Between a gripper's fingers, held parts rest against the palm. We need a hard, removable face for it, which also carries a glued rubber pad. Datum: the gripper's axis.

1. It lies on a flat aluminium ridge, X ±14.5 and Y ±50, with a tongue 20 mm wide that runs on to X 58.
2. M3 threads in the ridge: (±7, ±42) and (50, 0).
3. A slot 6.4 mm wide crosses the tongue near X 18. A moving link lies in it and must be kept free of chips.
4. A part may be pushed against the palm with 200 N.
5. Worn rubber is replaced together with this part.
6. Oil and metal dust from the parts.
7. 300 a year.

A flat sheet that repeats the ridge's outline covers the slot and gives the rubber a clean face to bond to. I laser cut it from 1.5 mm stainless 304 and tumble it to take off the edges. Stainless needs no coating that could peel under the glue or wear through.

The slot is the only place where the sheet isn't supported. With all 200 N on a line over its middle, the bending moment is 200 × 6.4 / 4 = 320 N mm. Across the 20 mm tongue that gives 43 MPa, far below the steel's yield of about 200.

Five 3.4 mm holes take the M3 screws. Four hold the main part near its ends, and the fifth holds the tongue down beyond the slot. With those screws out, plate and pad come off together.

The model, in build123d:

```python
"""Palm plate."""

from math import dist
from build123d import *

CLEAR = {2: 2.4, 2.5: 2.9, 3: 3.4, 4: 4.5, 5: 5.5, 6: 6.6, 8: 9, 16: 18}
PALM_RIDGE = (14.5, 50)
PALM_TONGUE = (58, 10)
PALM_PLATE = 1.5
PALM_PLATE_SCREWS = [(-7, -42), (-7, 42), (7, -42), (7, 42), (50, 0)]


def corners(points):
    """Corners (u, v), (u, v, radius) or (u, v, -chamfer), with each chamfer worked out as two corners."""
    out = []
    for before, point, after in zip([points[-1], *points], points, [*points[1:], points[0]]):
        if len(point) == 3 and point[2] < 0:
            out += [tuple(p - point[2] * (q - p) / dist(point[:2], other[:2]) for p, q in zip(point[:2], other)) for other in (before, after)]
        else:
            out.append(point)
    return out


def polygon(points):
    points = corners(points)
    with BuildSketch(mode=Mode.PRIVATE) as sketch:
        with BuildLine():
            Polyline(*[p[:2] for p in points], close=True)
        make_face()
        for u, v, radius in [p for p in points if len(p) == 3]:
            fillet(sketch.vertices().sort_by_distance((u, v, 0))[0], radius)
    face = sketch.sketch.face()
    return face if face.normal_at().Z > 0 else -face


def palm_ridge(inset=0):
    """The palm's face, with its tongue between the paired fingers."""
    (x, y), (tip, half) = [[v - inset for v in sizes] for sizes in (PALM_RIDGE, PALM_TONGUE)]
    side = [(tip, half, 5 - inset), (x, half, 3.2 + inset), (x, y, 6 - inset), (-x, y, 6 - inset)]
    return polygon([*side, *[(u, -v, radius) for u, v, radius in reversed(side)]])


with BuildPart() as plate:
    extrude(palm_ridge(), PALM_PLATE)
    with Locations(PALM_PLATE_SCREWS):
        Hole(CLEAR[3] / 2)

result = plate.part
```
